One blade of a two-blade folding propeller that turns clockwise seen from above. Two such blades must lift 106 N at 2,400 rpm with about 4.7 N m, and 190 N at 3,300 rpm.

The blade swings on a vertical 10 mm bush, 35 mm from the shaft. Its root runs between two flat 26 mm PTFE washers, which a disc spring presses onto a 6 mm thick root with about 250 N. The hub has a round 38 mm spacer on the shaft's axis. The blade's root should meet that spacer as its stop, 92° either side of straight out.

The next propeller's shaft is 1,000 mm away and its blades are the same length, so stay within 485 mm of your own shaft. The blade meets spray, grit and sun, and will be broken now and then, so it is a spare part. Plan for 600 a year plus spares.

A twisted aerofoil in these numbers, with spares, suits injection moulding. PA6 with 30% glass is tough and stiff enough to try. The tip lies 435 mm from the pivot, or 470 mm from the shaft, leaving 60 mm to the next propeller.

The chord grows to about 65 mm. Pitch falls from over 20° inboard to 8° at the tip, as the air meets the blade faster there.

The root is a flat 6 mm pad with a 10.2 mm hole. Its rounded eye has a 15 mm radius, and its flanks flare by 11.7° so that they meet the spacer at 92°.

At 3,300 rpm about 0.105 kg, centred 0.21 m out, pulls 2.6 kN. That gives 13 MPa in the 210 mm² neck and 22 MPa beside the hole, before bending. One smooth body from eye to tip avoids a step where a crack could start. So pitch and camber set in only where the pad's trim ends, 30 mm from the pivot. If they set in at 24 mm, they would lift the upper face to about 3.1 mm above the middle there, and the trim to 3 mm would leave a ledge of about 0.1 mm across the neck. The flat shank is about 5.9 mm thick at that place, so the trim to 6 mm runs out just before its end. A spin test must confirm its life.

The part in build123d (millimetres):

```python
"""Blade clockwise. One lofted body from eye to tip, trimmed to a flat pad at the root. At full speed no section of neck or span bears over 30 MPa."""

import math
from build123d import *

HUB_SPACER_D = 38
PIVOT_Y = 35
ROOT_R = 15
ROOT_T = 6
ROOT_PAD_L = 30
BLADE_BORE = 10.2
BLADE_TOE = 2  # the folded blades lean toward each other
ROOT_FLARE = math.degrees(math.acos((ROOT_R + HUB_SPACER_D / 2) / PIVOT_Y)) - BLADE_TOE  # the flanks meet the hub spacer at the ends of the swing
BLADE_ROWS = [(-16, 40, 7.4, 24), (10, 39.5, 6.7, 24), (32, 42, 5.9, 24), (54, 49, 5.8, 23), (84, 59, 5.8, 22), (124, 65, 5.4, 20), (200, 63, 4.6, 15),
              (300, 53, 3.8, 11), (380, 40, 2.8, 9), (420, 28, 2.2, 8), (435, 12, 1.6, 8)]  # from the pivot, chord, thickness, pitch angle
BLADE_CAMBER, SHANK_X, TWIST_X = 0.4, (10, 76), (ROOT_PAD_L, 80)  # as a share of the thickness; where the full shank turns into an aerofoil, and where the pitch sets in: past the pad, so that its trim leaves no ledge
Z = Vector(0, 0, 1)
CUT = Mode.SUBTRACT


def through(at, along, d, length=100):
    with Locations(Plane(origin=at, z_dir=along)):
        Cylinder(d / 2, length, mode=CUT)


def block(xs, ys, zs, mode=Mode.ADD):
    with Locations((sum(xs) / 2, sum(ys) / 2, sum(zs) / 2)):
        Box(xs[1] - xs[0], ys[1] - ys[0], zs[1] - zs[0], mode=mode)


def about(size):
    return -size / 2, size / 2


def eased(x, span):
    """Rises smoothly from 0 to 1 over the span."""
    f = min(1, max(0, (x - span[0]) / (span[1] - span[0])))
    return f * f * (3 - 2 * f)


def blade_stations():
    """Stations on a smooth curve through the rows; at the root the blade lies flat."""
    xs = [row[0] for row in BLADE_ROWS]
    curve = Edge.make_spline([row[1:] for row in BLADE_ROWS], parameters=xs)
    steps = [xs[0] + (xs[-1] - xs[0]) * (1 - math.cos(math.pi * k / 24)) / 2 for k in range(25)]
    return [(x, chord, thickness, pitch * eased(x, TWIST_X)) for x in steps for chord, thickness, pitch in [Vector(curve.geom_adaptor().Value(x))]]


def aerofoil(x, chord, thickness, pitch):
    """Upper and lower skin at one station, from the leading edge, which lies toward -y."""
    slope, skins = math.tan(math.radians(pitch)), []
    camber, foil = BLADE_CAMBER * eased(x, TWIST_X), eased(x, SHANK_X)
    for share in (camber + 0.5, camber - 0.5):
        points = []
        for u in (0, 0.03, 0.1, 0.22, 0.38, 0.58, 0.78, 0.93, 1):
            y, full = chord * (0.5 - u), foil * 2.6 * math.sqrt(u) * (1 - u) + (1 - foil) * math.sqrt(1 - (2 * u - 1) ** 4)
            points.append((x, -y, y * slope + math.copysign(0.3, share) + share * (thickness - 0.6) * full))
        skins.append(Edge.make_spline(points, parameters=list(range(len(points)))))
    return skins


def blade_root():
    """What the shank is trimmed to: the flat pad between the washers, with draft from its middle."""
    flare = math.radians(ROOT_FLARE)
    touch = (-ROOT_R * math.sin(flare), ROOT_R * math.cos(flare))
    end = (2 * ROOT_PAD_L, touch[1] + (2 * ROOT_PAD_L - touch[0]) * math.tan(flare))
    with BuildPart() as root:
        with BuildSketch():
            with BuildLine():
                Polyline(touch, end, (end[0], -end[1]), (touch[0], -touch[1]))
                ThreePointArc((touch[0], -touch[1]), (-ROOT_R, 0), touch)
            make_face()
        extrude(amount=ROOT_T / 2, taper=1.5)
        mirror(about=Plane.XY)
    return root.part


with BuildPart() as piece:
    sections = []
    for row in blade_stations():
        upper, lower = aerofoil(*row)
        sections.append(Face(Wire([upper, Edge.make_line(upper @ 1, lower @ 1), lower, Edge.make_line(lower @ 0, upper @ 0)])))
    loft(sections)
    with BuildPart(mode=CUT):
        block((-2 * ROOT_R, ROOT_PAD_L), about(6 * ROOT_R), about(2 * ROOT_T))
        add(blade_root(), mode=CUT)
    through((0, 0, 0), Z, BLADE_BORE)

result = piece.part
```
